Please design the cross member that a simulator's seat runners stand on. Two are used in each cockpit, one forward and one aft, which makes 60 a year.

It spans two side rails of 40 × 40 mm steel tube whose inner faces are 444 mm apart. Measured from the middle, the runners lie at ±180 mm, and each has an M8 thread 9 mm deep in its underside. The runners must stand at the rails' mid-height, to keep the driver low. A screwdriver bit reaches the screws from below, through holes in the cockpit's floor 100 mm under the rails.

With a 120 kg driver and the seat at 2.3 g, and three quarters of it on one member, each runner presses with 1.1 kN.

The runners stand only 42 mm from the rails, so the bending is small: 1.1 kN × 42 mm = 46 N m. A flat bar of 40 × 12 mm carries it. At the 9 mm hole the modulus is 31 × 12²/6 = 744 mm³, which gives 62 MPa in S235.

Tube would be stiffer, but a bolt through it would need a sleeve to stop the walls from crushing. The solid bar needs only a drilled hole. Its 12 mm thickness also suits an M8 × 20 screw, which then reaches 8 mm into the runner's 9 mm thread.

The bar is sawn to 444 mm and welded between the rails with its top at their mid-height. Its underside stays within the rails' depth. The two holes are drilled in a jig, 360 mm apart, so both runners lie parallel.

The model, in CadQuery:

```python
"""Seat bearer."""

import cadquery as cq

SIDES = {-1: "left", 1: "right"}
CLEAR = {3: 3.4, 4: 4.5, 5: 5.5, 6: 6.6, 8: 9, 10: 11, 12: 13.5}
TUBE = 40
RAIL_Y = 242
BETWEEN = 2 * RAIL_Y - TUBE
SEAT_BEARER = (40, 12)
RUNNER_Y = 180


def make_seat_bearer():
    """A flat bar between the rails, under both seat runners. x runs along it from one rail's inner face; z = 0 is half its thickness, 6 below the rails' mid-height"""
    w, t = SEAT_BEARER
    return (
        cq.Workplane("XY", origin=(BETWEEN / 2, 0, 0))
        .box(BETWEEN, w, t)
        .pushPoints([(k * RUNNER_Y, 0) for k in SIDES])
        .circle(CLEAR[8] / 2)
        .cutThruAll()
    )


result = make_seat_bearer()
```
